To know how far a telescoping arm is out, we let its hoist line turn a sensor. I need the pulley between them, a single piece.

The braided line is 1.5 mm thick and moves 900 mm over the full stroke. It makes one complete turn round the pulley so that it grips, then runs on in the same direction. The sensor has a plain 6 mm shaft and reads angle endlessly; the controller counts whole turns from a home switch. Around ten turns a stroke suits it.

Space is tight sideways: measured along the sensor's shaft from its mounting plate, there is 10.5 mm before a moving lug. The arm tube's face is 51.5 mm from the shaft's axis. The pulley mustn't slip on its shaft, and it has to come off for repair.

The line's middle runs on a 31.5 mm circle when the groove's floor is 30 mm across. One turn then takes 99 mm of line, and 900 mm of stroke gives 9.1 turns.

A full wrap puts two strands side by side where the line enters and leaves. They need a little over 3 mm, so the groove is 4 mm wide with a flat floor; a V-groove would make them climb over each other. Flanges of 35 mm stand 2.5 mm above the floor and keep the line in.

The pulley is 7 mm wide, which leaves 3.5 mm of the sideways space for clearance. It is turned from 6061 bar with a 6.05 mm bore. An M3 set screw, tapped in from the groove's floor, holds it on the sensor's shaft and sinks below the line.

The part in CadQuery (millimetres):

```python
"""Stroke pulley."""

import cadquery as cq

POT_SHAFT = 6
POT_BORE = POT_SHAFT + 0.05
STROKE_PULLEY_D = 30
PULLEY_WIDTH = 7


def sheave(root, flange, bore, set_screw):
    """Pulley with a flat-bottomed groove for the line."""
    rim = (PULLEY_WIDTH - 4) / 2
    z, d = set_screw
    screw_hole = cq.Workplane("YZ").center(0, z).circle(d / 2).extrude(flange)
    return (
        cq.Workplane("XY")
        .circle(flange / 2)
        .extrude(rim)
        .faces(">Z")
        .workplane()
        .circle(root / 2)
        .extrude(PULLEY_WIDTH - 2 * rim)
        .faces(">Z")
        .workplane()
        .circle(flange / 2)
        .extrude(rim)
        .faces(">Z")
        .workplane()
        .hole(bore)
        .cut(screw_hole)
    )


def make_stroke_pulley():
    """The line takes a full turn round it: nine turns over the stroke, which the controller counts from the home switch.
    z = 0 is the end toward the sensor's mounting plate, 0.5 clear of it."""
    return sheave(STROKE_PULLEY_D, 35, POT_BORE, (PULLEY_WIDTH / 2, 3))


result = make_stroke_pulley()
```
